- Yearly need: 300.
- The pad is a level seat between a welded floor frame and the foot plate of a column that is bolted on later.
- Below: the top of a steel tube 150 wide with corners of radius 9; the pad lies along it.
- Above: a foot plate 300 wide. From the pad's centre, x across the tube and y along it, M16 screws come down at (-40, -126), (40, -126), (-40, 126), (0, 126) and (40, 126). They reach 19 mm below the seat.
- A 12 mm dowel at (0, -126) enters 14 mm and locates the column.
- Two pads must end at one height after the frame has been welded.
- Load: up to 15 kN of pull on a pad when the machine stops hard.
- Height: 30 mm at most.

Welding pulls the frame out of true, so the seat can only be made flat afterwards. I cut the pad by laser from 25 mm S235, tap it, weld it on, and then face both pads to one height in a single clamping. That leaves 22 mm, enough for the 19 mm that the screws reach.

It is 120 x 300 mm. The tube's flat top is 150 - 2 x 9 = 132 mm wide, so 6 mm stay on each side for the weld bead. The length matches the foot plate.

Even if the row of two screws took all 15 kN, each would carry 7.5 kN, light for an M16. The dowel takes the middle place in that row. Its hole is blind and 16 mm deep, 2 mm more than the dowel enters, and is made after facing so that it is square to the seat.

The model, in CadQuery:

```python
"""Seat pad."""

import cadquery as cq


def grid(us, vs):
    return [(u, v) for u in us for v in vs]


def row(first, pitch, count):
    return [first + pitch * k for k in range(count)]


def centred(pitch, count):
    return row(-pitch * (count - 1) / 2, pitch, count)


DOWEL_ROOM = 2  # under a dowel in a blind hole
SEAT_L = 120
SEAT_W = 300
SEAT_T = 22
SEAT_PITCH, SEAT_ROWS = 40, 252
SEAT_SCREWS = grid((-SEAT_PITCH, SEAT_PITCH), (-SEAT_ROWS / 2,)) + grid(centred(SEAT_PITCH, 3), (SEAT_ROWS / 2,))
SEAT_DOWEL = (0, -SEAT_ROWS / 2)
SEAT_DOWEL_D = 12
SEAT_DOWEL_IN = 14


def make_seat_pad():
    return (
        cq.Workplane("XY")
        .box(SEAT_L, SEAT_W, SEAT_T, centered=(True, True, False))
        .edges("|Z")
        .fillet(5)
        .copyWorkplane(cq.Workplane("XY", origin=(0, 0, SEAT_T)))
        .pushPoints(SEAT_SCREWS)
        .hole(16)
        .copyWorkplane(cq.Workplane("XY", origin=(0, 0, SEAT_T)))
        .pushPoints([SEAT_DOWEL])
        .hole(SEAT_DOWEL_D, SEAT_DOWEL_IN + DOWEL_ROOM)
    )


result = make_seat_pad()
```
